Job: stop the floor of a 1,200 mm wide cabinet sagging in the middle, where a divider brings down up to 1,000 N.

- The cabinet's underside is 130 mm above the house floor. At this point it has an M8 thread, 15 mm deep, facing down, for a stud 40 mm long.
- A bought levelling foot stands on the floor: M8 stud 30 mm long, pad 28 mm across and 8 mm thick.
- The user turns the leveller last. It needs at least 3 mm of travel upward and 10 mm downward, with 8 mm of thread always engaged.
- Hidden well back under the cabinet.
- Dry rooms; 2,000 a year.

Nobody sees this foot, so it is plain 30 mm ash rod, sawn to length and bored in a jig, with no turning.

The length comes from the leveller. Of the 130 mm, 118 is wood and 8 is pad, which leaves 4 mm to turn the pad up. Downward there are 18 mm before less than 8 mm of thread holds.

Each end has a 10.5 mm hole for a bought M8 insert, 15 long and 12 across outside. The load passes from the lower insert into the wood over pi x 12 x 15 = 565 mm², about 1.8 MPa at 1,000 N. The rod leaves 9 mm of wood around the insert, so it is unlikely to split when the insert is driven.

Both holes are 32 deep. The leveller's stud goes in at most 30, and the upper stud 25, so neither bottoms. Equal holes also mean the foot can be fitted either way up.

CAD program (FreeCAD, mm):

```python
"""Centre foot, upright: z = 0 is its lower end, 12 mm above the house floor."""

import FreeCAD as App
import Part
from FreeCAD import Vector

PROP_D = 30
PROP_L = 118
PROP_BORE_DEPTH = 32
INSERT_8_HOLE = 10.5

foot = Part.makeCylinder(PROP_D / 2, PROP_L)

# leveller insert
foot = foot.cut(Part.makeCylinder(INSERT_8_HOLE / 2, PROP_BORE_DEPTH))

# stud insert
foot = foot.cut(
    Part.makeCylinder(
        INSERT_8_HOLE / 2, PROP_BORE_DEPTH, Vector(0, 0, PROP_L - PROP_BORE_DEPTH)
    )
)

result = foot
Part.show(result)
```
